As a centrifuge's lid shuts, this part dips through the deck, pushes a sprung catch aside and is then held by the catch's nose.

Depths count down from the ends of two bosses in the lid, with the lid shut. From a point on the nose, x points away from the rotor and y toward the bosses.

- Bosses for 3.5 mm tapping screws: x -7.5, y 9.5 and x -14.7, y 20.3. At the second, the lid's lining clamps whatever fills a 2 mm gap.
- Nose: x -1 to 1, y -1.6 to 3; underside 23.8 deep, top 18.8. It needs 0.2 mm of free height to swing in, and may stray 1.5 mm along x.
- A switch lever at x -10 to -5.7 must be pressed at depth 28.
- Deck slot: x -12 to 8.5, y -3.1 to 1.9.
- Pull on the nose: 125 N.
- Wiped with detergent and ethanol.
- 4,000 a year.

A flat foot under the bosses and a plate hanging through the slot make an angle, so one bend in 2 mm sheet does it. The sheet also fills the clamping gap. Laser and brake need no press tool at 4,000 a year. Stainless 304 stands the wiping and has no coating for the catch to rub off.

The hanging plate is 17 mm wide and ends at 28, where it presses the switch. Its eye ends at 24, which gives the nose its 0.2 mm and leaves a bar 4 mm high. The eye is 12 mm wide. On its tighter side the nose has 2.5 mm, so 1 mm remains after it has strayed.

The foot is loaded hardest. The pull acts 7.5 mm along x and 9.5 mm along y from the nearer screw, so √(7.5² + 9.5²) = 12.1 mm away: 125 x 12.1 = 1,510 N mm. Square to that line, 9.8 mm of width remains beside the screw's 4 mm hole, so bending gives 1,510 x 6 / (9.8 x 2²) = 231 MPa. Annealed 304 yields at about 210, so the foot as drawn is overloaded by 10%. Before it is made, the sheet must be called up as cold-worked 304 with a yield of at least 350 MPa; the shape can stay.

CAD program (FreeCAD, mm):

```python
"""Striker. z is the depth below the bosses' ends, so it points down. x is the brief's x plus 2.5; y starts at the bend and runs away from the bosses: 3 minus the brief's y."""

import FreeCAD as App
import Part
from FreeCAD import Vector
from math import pi, sin, tan

SHEET, BEND_K = 2, 0.38
ALLOWANCE = pi / 2 * SHEET * (1 + BEND_K)
LID_SCREWS = [(110, -78, 165), (-110, -78, 165), (98, 96, 186), (-98, 96, 186)]  # in the machine, from the rotor's axis; z: where the lid's lining clamps the foot from below
LOCK_ANGLE = -44
LOCK_PLAN = App.Placement(Vector(0, 0, 0), App.Rotation(Vector(0, 0, 1), LOCK_ANGLE + 90))
STRIKER_R, STRIKER_W, STRIKER_EYE, STRIKER_TIP, NOSE_Z = 145.5, 17, 12, 139, 143
STRIKER_SCREW = (-5, -6.5)
STRIKER_Z = LID_SCREWS[0][2] + SHEET
STRIKER = LOCK_PLAN * App.Placement(
    Vector(1.5 * SHEET, -STRIKER_R, STRIKER_Z),
    App.Rotation(Vector(0, -1, 0), Vector(-1, 0, 0), Vector(0, 0, -1)),
)


def contour(*corners):
    """A flat outline from corners (x, y, radius)."""
    points = [Vector(x, y, 0) for x, y, radius in corners]
    arcs = []
    for i, corner in enumerate(points):
        radius = corners[i][2]
        back = (points[i - 1] - corner).normalize()
        ahead = (points[(i + 1) % len(points)] - corner).normalize()
        middle = (back + ahead).normalize()
        angle = back.getAngle(ahead) / 2
        reach = radius / tan(angle)
        arcs.append((corner + back * reach, corner + middle * (radius / sin(angle) - radius), corner + ahead * reach))
    edges = []
    for arc, following in zip(arcs, arcs[1:] + arcs[:1]):
        edges.append(Part.Arc(*arc).toShape())
        edges.append(Part.makeLine(arc[2], following[0]))
    return Part.Face(Part.Wire(edges))


def flat_y(start, height):
    """Where a height on a flange lies in the blank, for a bend that begins at y = start."""
    return start + ALLOWANCE + height - 2 * SHEET


def fold(plate, start):
    """Bends all of a plate beyond y = start square upward, at a radius of one thickness."""
    centre, axis = Vector(0, start, 2 * SHEET), Vector(1, 0, 0)
    base = plate.common(Part.makeBox(100, 100, 3 * SHEET, Vector(-50, start - 100, -SHEET)))
    flange = plate.common(Part.makeBox(100, 100, 3 * SHEET, Vector(-50, start + ALLOWANCE, -SHEET)))
    ends = [f for f in base.Faces if abs(f.CenterOfMass.y - start) < 0.001]
    bends = [f.revolve(centre, axis, 90) for f in ends]
    flange = flange.translated(Vector(0, -ALLOWANCE, 0)).rotated(centre, axis, 90)
    return base.fuse(bends + [flange]).removeSplitter()


def striker_blank():
    half, screw = STRIKER_W / 2, STRIKER.inverse().multVec(Vector(*LID_SCREWS[0]))
    tip, bar = flat_y(0, STRIKER_Z - STRIKER_TIP), flat_y(0, STRIKER_Z - NOSE_Z)
    blank = contour((half, -4, 2), (half, tip, 1), (-half, tip, 1), (-half, -4, 2), (screw.x - 6, -11, 3), (screw.x - 6, screw.y - 6, 3), (screw.x + 6, screw.y - 6, 3))
    # the eye has room for the catch's lean and the lid's side play
    eye = STRIKER_EYE / 2
    blank = blank.cut(contour((eye, bar - 8.5, 1), (eye, bar, 1), (-eye, bar, 1), (-eye, bar - 8.5, 1)))
    for x, y in ((screw.x, screw.y), STRIKER_SCREW):
        blank = blank.cut(Part.Face(Part.Wire(Part.makeCircle(2, Vector(x, y, 0)))))
    return blank


blank = striker_blank()
start = 0

result = fold(blank.extrude(Vector(0, 0, SHEET)), start)
Part.show(result)
```
